A toy robot's head must fold down by 62° when the roof closes on it, and spring up again. The datum is the middle of the neck's underside, with y rearward and z up. The lever turns on a 1.5 mm steel shaft at y = 17.1, z = 3.8, between posts whose inner faces lean from x = ±6.7 at the foot to ±6.83 beside the shaft. The frame has a wall behind the shaft, y = 19.4 to 20.6, whose top at z = 2.8 can serve as a stop. The ABS head comes in two halves that close from front and back round a 6.6 mm neck bore and end below in a collar 12.8 mm wide, y = -5.4 to 8.5. Its eye opening (z = 11 to 14) and mouth should look dark. Gate stubs stand under it at x = 5, y = ±0.5. A torsion spring, 3.8 mm inside and 2.9 mm long, gives 1 to 2 N mm and needs a seat round the shaft. We need 100,000 a year.

The forces are a fraction of a newton, so shape decides here. One black ABS moulding, parted on its middle, does four jobs.

- **Carrying the head:** a plate 12.4 mm wide and 1.45 mm thick lies under the collar for cement. It is notched round the gate stubs, or the head would sit crooked.
- **Hinge:** a 5.2 mm wide arm leads to a sleeve with a 1.6 mm bore. The sleeve spans 13.2 mm between the posts, 0.23 mm short of each at the shaft, which keeps the head from wagging.
- **Spring and stop:** one side of the sleeve is a 3.6 mm arbor for the coil, whose leg bears under the plate's rear edge. A short tail behind the shaft lands on the frame's wall and stops the head upright.
- **Dark face:** a stem rises through the neck behind the mouth to an 8 mm wide mask behind the eyes. The mask is wider than the neck bore, so the closed head can't pull off even if the cement fails.

CAD program (FreeCAD, mm):

```python
"""Neck lever."""

import math

import FreeCAD as App
import Part
from FreeCAD import Vector

LOW_DRAFT = 0.6
PLAY = 0.1
PIN = 1.5
ROOF_PIVOT = (38.5, 34.3)
LINK = 85
LEAN = 14
FOLD = 80


def polar(centre, radius, angle):
    return (centre[0] + radius * math.cos(math.radians(angle)), centre[1] + radius * math.sin(math.radians(angle)))


def rect(u0, u1, v0, v1):
    return [(u0, v0), (u1, v0), (u1, v1), (u0, v1)]


COWL_PIVOT = polar(ROOF_PIVOT, LINK, 90 + LEAN + FOLD)
COWL_LUG_X = (6.7, 10.2)
NECK = (-63.4, 24.6)
HEAD_GATE_X, HEAD_GATE_ROOM = 5, 1.3  # the neck lever is notched under the gates of both halves
ARBOR_D = 3.6
NECK_HEEL = (9.3, -1.45)  # the edge of the neck lever on which the spring bears


def outline(points, along, grow=0.0):
    """A closed wire with rounded corners, square to the x axis and grown all round; its points run counter-clockwise."""
    flat = [Vector(p[0], p[1], 0) for p in points]
    corners = []
    for k, p in enumerate(points):
        before, after = flat[k] - flat[k - 1], flat[(k + 1) % len(flat)] - flat[k]
        a, b = Vector(before).normalize(), Vector(after).normalize()
        turn = math.atan2(a.cross(b).z, a.dot(b))
        tip = flat[k] + (a + b).cross(Vector(0, 0, 1)) * (grow / (1 + a.dot(b)))
        if len(p) < 3:
            corners.append([tip])
            continue
        lean = math.tan(abs(turn) / 2)
        r = max(min(p[2], 0.48 * min(before.Length, after.Length) / lean) + grow * math.copysign(1, turn), 0.15)
        middle = tip + (b - a).normalize() * (r * (1 / math.cos(turn / 2) - 1))
        corners.append([tip - a * (r * lean), middle, tip + b * (r * lean)])
    corners = [[Vector(along, p.x, p.y) for p in corner] for corner in corners]
    edges = []
    for corner, following in zip(corners, corners[1:] + corners[:1]):
        if len(corner) > 1:
            edges.append(Part.Arc(*corner).toShape())
        edges.append(Part.LineSegment(corner[-1], following[0]).toShape())
    return Part.Wire(edges)


def pad(points, start, end, draft):
    """An outline extruded along the x axis; it leans in from start to end by the draft."""
    grow = -abs(end - start) * math.tan(math.radians(draft))
    return Part.makeLoft([outline(points, start), outline(points, end, grow)], True, True)


def peg(at, d, start, end, draft=0.0, tip=None):
    """A round boss or hole, d across at its start."""
    base, direction, length = Vector(start, *at), Vector(end - start, 0, 0), abs(end - start)
    if tip is None:
        tip = d - 2 * length * math.tan(math.radians(draft))
    if tip == d:
        return Part.makeCylinder(d / 2, length, base, direction)
    return Part.makeCone(d / 2, tip / 2, length, base, direction)


def bore(at, d, mouth, end, lead=0.25):
    """A hole with a lead-in at its mouth."""
    inward = math.copysign(lead, end - mouth)
    return peg(at, d, mouth, end).fuse(peg(at, d + 4 * lead, mouth - inward, mouth + inward, tip=d))


def pair(shape):
    return shape.fuse(shape.mirror(Vector(0, 0, 0), Vector(1, 0, 0)))


def make_neck_lever():
    """Carries the head from the cross shaft; its mask stands behind the eyes, its stem behind the mouth, and its spring sits on the arbor."""
    y, z = COWL_PIVOT[0] - NECK[0], COWL_PIVOT[1] - NECK[1]
    arm = [(6.5, -1.4), (10.2, -2), (y + 0.6, z - 1.9), (y + 1.7, z - 1), (y + 3, z - 1), (y + 3, z + 0.3), (y + 1.7, z + 0.9), (y, z + 2.3, 1.8), (y - 2.6, z + 1), (8.7, 1.3), (8.7, -0.4), (6.5, -0.4)]
    stem = [(-2.8, -1), (-1.5, -1), (-1.4, 6.2), (-2.3, 8.5), (-2.4, 12), (-3.5, 12), (-3.7, 8), (-2.8, 5.4)]
    parts = []
    for side, half_width in ((rect(-2.9, *NECK_HEEL, 0), 6.2), (arm, 2.6), (stem, 1.5), (rect(-3.65, -2.25, 11, 14.8), 4)):
        parts.append(pair(pad(side, 0, half_width, LOW_DRAFT)))
    parts.append(peg((y, z), 4, 0, COWL_LUG_X[0] - PLAY, LOW_DRAFT))
    parts.append(peg((y, z), ARBOR_D, -2, PLAY - COWL_LUG_X[0], LOW_DRAFT))
    lever = parts[0].multiFuse(parts[1:]).removeSplitter()
    lever = lever.cut(peg((y, z), PIN + PLAY, -8, 0))
    lever = lever.cut(bore((y, z), PIN + PLAY, COWL_LUG_X[0] - PLAY, 0))
    return lever.cut(pad(rect(-HEAD_GATE_ROOM, HEAD_GATE_ROOM, -2, 1), HEAD_GATE_X - HEAD_GATE_ROOM, 7, -LOW_DRAFT))


result = make_neck_lever()
Part.show(result)
```
